A toothed belt drives the tilt of a robot's wrist, in the open side of a cast fork. It needs a cover that shuts out coolant (IP65), stands knocks against machine doors, and comes off for belt changes.

Datum: the tilt axis where it meets the fork's sealing face; x across the forearm, z towards the tool, in mm.

- Sealing face: 114 wide, with a square end at z = −208 and 14 corners; round the axis it swells to a radius of 65, blended into the sides with a radius of 43.
- M4 threads at (±51.5, −194), (±51.5, −108), (±51.5, −29.8) and (±38.2, 45.6), 9 deep.
- A rubber gasket, 1 thick when squeezed.
- Pulleys: 42 across, at z = 0 and z = −165, standing up to 22.3 above the face. The rear one moves ±2 to tension the belt.
- The cover may stand 35 above the face.
- 1,500 wanted yearly.

A cover nearly 275 mm long that takes knocks and presses evenly on rubber wants stiffness, and its swelling outline suits casting. At 1,500 a year a gravity die pays, in aluminium A356. The underside is then milled flat for the gasket, the holes are drilled, two of them spot-faced, and the cover painted.

A 4 mm rim follows the sealing face and takes eight 4.5 mm holes. Inside it rises a dome with a 4 mm roof and 3.5 mm sides, 26.5 mm high in all. With the gasket that leaves 23.5 mm under the roof, 1.2 mm above the pulleys, and 27.5 mm outside, within the 35 allowed.

The dome's sides lean in by 12 mm over their height. They leave the die easily and glance off a door's edge, and still clear the rear pulley by more than its 2 mm of adjustment. At the rim the dome stays 1 mm inside six of the screw heads. At the two at z = −29.8, where it begins to swell, its foot comes within 3.3 mm of the screw's axis: on the bare rim the 7 mm head would foul it by 0.2 mm and couldn't sit flat. So these two holes have an 8 mm spot face. It goes 0.5 mm into the rim, to cut clean all round on a raw casting, and leaves 2.7 mm of the dome's side.

The roof's outer edge is rounded to 7 mm and its inner edge to 3 mm, which keeps the wall even.

CAD program (CadQuery, mm):

```python
"""Belt cover. The tilt axis stands at y = 760 and y runs towards the tool; z runs outward from the milled face,
which lies on the gasket, 1 mm above the fork's sealing face."""

import math
import cadquery as cq

WRIST_AT = 760  # y of the tilt axis
SCREW_CLEAR = 4.5  # M4
FORK_FROM = 552
FORK_R = 57
EAR_BULGE = 8
EAR_BLEND = 100
COVER_RIM, COVER_HIGH, COVER_WALL, COVER_DOME, COVER_CROWN = 4, 26.5, 4, 47, 35


def sin(angle):
    return math.sin(math.radians(angle))


def cos(angle):
    return math.cos(math.radians(angle))


EAR_BOLTS = [((FORK_R + EAR_BULGE - 5.5) * sin(a), WRIST_AT + (FORK_R + EAR_BULGE - 5.5) * cos(a)) for a in (-120, -40, 40, 120)]
BELT_COVER_BOLTS = [(x, y) for y in (566, 652) for x in (-51.5, 51.5)] + EAR_BOLTS


def fork_outline(z, half, start, corner):
    """The fork's side at height z: square behind, round about the tilt axis, where it swells by the bulge."""
    # The blends are centred at x = +-EAR_BLEND, this far behind the tilt axis
    behind = math.sqrt((EAR_BLEND + EAR_BULGE) ** 2 - EAR_BLEND ** 2)
    share = (half + EAR_BULGE) / (EAR_BLEND + EAR_BULGE)
    ear_x, ear_y = EAR_BLEND * share, WRIST_AT - behind * share
    return (
        cq.Workplane("XY", origin=(0, 0, z))
        .moveTo(corner - half, start)
        .lineTo(half - corner, start)
        .tangentArcPoint((half, start + corner), relative=False)
        .lineTo(half, WRIST_AT - behind)
        .tangentArcPoint((ear_x, ear_y), relative=False)
        .threePointArc((0, WRIST_AT + half + EAR_BULGE), (-ear_x, ear_y))
        .tangentArcPoint((-half, WRIST_AT - behind), relative=False)
        .lineTo(-half, start + corner)
        .tangentArcPoint((corner - half, start), relative=False)
        .close()
        .val()
    )


def cover_dome(wall, low):
    """The raised middle of a cover, or with a wall the room under it."""
    slope = (COVER_DOME - COVER_CROWN) / (COVER_HIGH - COVER_RIM)
    sections = [
        fork_outline(z, COVER_DOME - wall - slope * (z - COVER_RIM), FORK_FROM + 3 + wall + slope * z, 12 - wall)
        for z in (low, COVER_HIGH - wall)
    ]
    dome = cq.Workplane(obj=cq.Solid.makeLoft(sections, True))
    return dome.faces(">Z").edges().fillet(7 - wall)


rim = cq.Solid.makeLoft(
    [fork_outline(z, FORK_R - less, FORK_FROM + less, 14 - less) for z, less in ((-2, 0), (COVER_RIM, 0.3))], True
)
cover = (
    cq.Workplane(obj=rim)
    .union(cover_dome(0, COVER_RIM - 1))
    .cut(cover_dome(COVER_WALL, -3))
)

gasket_face = (
    cq.Workplane("XY", origin=(0, 685, 0))
    .rect(2 * (FORK_R + EAR_BULGE) + 6, 274 + 2 * EAR_BULGE)
    .extrude(-3)
)
screw_holes = cq.Workplane("XY").pushPoints(BELT_COVER_BOLTS).circle(SCREW_CLEAR / 2).extrude(COVER_RIM + 1)

# Beside these two screws the dome begins to swell, and its foot would foul their heads
spot_faces = (
    cq.Workplane("XY", origin=(0, 0, COVER_RIM - 0.5))
    .pushPoints(BELT_COVER_BOLTS[4::3])
    .circle(8 / 2)
    .extrude(0.5 + 4)
)

result = cover.cut(gasket_face).cut(screw_holes).cut(spot_faces)
```
